In the crank hub of a two-speed reel, a 4 mm rod is pushed in 7 mm to select low gear and must then stay there until a thumb slide frees it. Design the catch between slide and rod. With the rod's axis as datum, the slide's post is centred at 26 mm and holds the catch by a 2.2 mm tapping screw. Slide and catch move together: a 3 N spring pushes them outward, and the thumb pushes them 0.8 mm toward the rod's axis. A groove in the rod, 2.6 mm across and 1.9 mm wide, arrives at the catch when the rod is in. The rod pushes back with up to 31 N. There is 1.5 mm of height between a bolt's head and the housing, 13.6 mm of width between two pillars, and 32 mm of length outward from the axis. Spray gets in. Yearly quantity: 4,000.

The simplest catch is a flat plate with a hole that the rod passes through. I laser-cut it from 1.2 mm 316, which leaves 0.3 mm of play in the height given and needs no coating against spray.

The hole is 5.6 mm across, with its centre 0.8 mm farther out than the rod's. Its inner edge therefore rests on the 4 mm rod while that slides. When the groove arrives, the spring pulls the plate 0.7 mm outward and the edge drops to the groove's floor. The thumb's 0.8 mm from the rest position brings hole and rod on one centre, with 0.8 mm of clearance all round, and the rod is free.

The rod's 31 N presses the plate flat against the housing, so it hardly bends. At 9 mm wide it passes between the pillars. It ends 29.5 mm from the axis, has corners of 2 mm radius, and a 2.4 mm hole for the slide's screw.

CAD program (FreeCAD, mm):

```python
"""Latch plate."""

import FreeCAD as App
import Part
from FreeCAD import Vector

ROD_D = 4
LATCH_Z = (54.2, 55.4)
LATCH_IN = 0.8
POST_X = 26

thickness = LATCH_Z[1] - LATCH_Z[0]

plate = Part.makeBox(POST_X + 3.5 + 6, 9, thickness, Vector(-6, -4.5, LATCH_Z[0]))
upright = [e for e in plate.Edges if abs(e.tangentAt(e.FirstParameter).z) > 0.99]
plate = plate.makeFillet(2, upright)

rod_hole = Part.makeCylinder(
    ROD_D / 2 + LATCH_IN, thickness + 2, Vector(LATCH_IN, 0, LATCH_Z[0] - 1)
)
post_hole = Part.makeCylinder(2.4 / 2, thickness + 2, Vector(POST_X, 0, LATCH_Z[0] - 1))

result = plate.cut(rod_hole).cut(post_hole)
Part.show(result)
```
